Job: frame the camera and the status light on the nose of a mini quadcopter, and hold the light guide.

Datum: the camera's axis where it meets the floor of the nose recess; forward is out of the nose; mm.
- Recess: 6.7 wide, 12.4 high, round ends, 1 deep, centred 2.9 below the axis.
- Two holes in its floor: 1.11 ±0.035 across, 2.3 deep, at ±2.45 sideways and 3.7 below the axis, countersunk to 1.7. They are the only hold on offer.
- Camera barrel: 4.5 across, ends 0.9 forward of the floor; it must not be touched.
- Light guide: 1.6 x 3.8 with round ends, upright, centred 6 below the axis, pushed in from behind up to its collar, which the lower frame backs once the craft is closed.

The cages stand further forward and take the crashes; the part feels only its own weight, a hundredfold. It is the face of the toy. Yearly need: 200,000.

It is a face piece with tiny press fits, so I mould it in ABS against a polished cavity. The plate is 6.5 x 12.2 x 1 mm: flush with the nose, with 0.1 mm of gap all round.

The lens opening is 4.62 mm, 0.06 mm clear of the barrel on each side. A 0.15 mm chamfer breaks its front edge. That leaves a ring about 0.7 mm wide at its narrowest, which must fill during moulding.

Two pegs of 1.2 mm press into the 1.11 mm holes. With ±0.035 mm on both, at least 0.02 mm of grip remains, so the piece is held at either end of the bands. The pegs are 2.3 mm long and taper to 0.6 mm tips, which find the countersinks.

The light slot is 0.04 mm smaller than the guide each way, so the guide stays put while the nose is assembled.

The model, in FreeCAD:

```python
"""Bezel, in the craft's coordinates: forward is -y, up is +z, and the brief's datum lies at (0, -27.7, 22.5)."""

import FreeCAD as App
import Part
from FreeCAD import Vector

NOSE_Y, BEZEL_Z, BEZEL_W, BEZEL_H, BEZEL_T = -28.7, 19.6, 6.5, 12.2, 1
LENS_Z, LIGHT_Z, LIGHT_W, LIGHT_H = 22.5, 16.5, 1.6, 3.8
LENS_D = 4.5
GUIDE_GRIP = 0.04
BEZEL_PEGS = [(2.45, 18.8), (-2.45, 18.8)]
BEZEL_SEAT_Y = -25.4
PEG_D = 1.2
PEG_TIP_D = 0.6


def slot(height, width, z):
    """An upright slot through the bezel's thickness, centred at z."""
    r = width / 2
    top, bottom = z + height / 2 - r, z - height / 2 + r

    def at(x, z):
        return Vector(x, NOSE_Y, z)

    wire = Part.Wire([
        Part.LineSegment(at(r, bottom), at(r, top)).toShape(),
        Part.Arc(at(r, top), at(0, top + r), at(-r, top)).toShape(),
        Part.LineSegment(at(-r, top), at(-r, bottom)).toShape(),
        Part.Arc(at(-r, bottom), at(0, bottom - r), at(r, bottom)).toShape(),
    ])
    return Part.Face(wire).extrude(Vector(0, BEZEL_T, 0))


def peg(length):
    shank = Part.makeCylinder(PEG_D / 2, length - 0.6 + 0.5, Vector(0, 0, -0.5))
    tip = Part.makeCone(PEG_D / 2, PEG_TIP_D / 2, 0.6, Vector(0, 0, length - 0.6))
    return shank.fuse(tip).removeSplitter()


def at_bezel_pegs(shape):
    """A feature along z, turned to point rearward from the bezel's back."""
    turn = App.Rotation(Vector(1, 0, 0), -90)
    return [shape.transformed(App.Placement(Vector(x, NOSE_Y + BEZEL_T, z), turn).toMatrix()) for x, z in BEZEL_PEGS]


part = slot(BEZEL_H, BEZEL_W, BEZEL_Z)
part = part.cut(Part.makeCylinder(LENS_D / 2 + 0.06, BEZEL_T + 2, Vector(0, NOSE_Y - 1, LENS_Z), Vector(0, 1, 0)))
part = part.cut(slot(LIGHT_H - GUIDE_GRIP, LIGHT_W - GUIDE_GRIP, LIGHT_Z))
# The lens opening's front rim
rim = [e for e in part.Edges if e.isClosed() and abs(e.CenterOfMass.y - NOSE_Y) < 1e-4]
part = part.Solids[0].makeChamfer(0.15, rim)
# Two pegs that are pressed into the nose
part = part.fuse(at_bezel_pegs(peg(BEZEL_SEAT_Y - NOSE_Y - BEZEL_T))).removeSplitter()

result = part
Part.show(result)
```
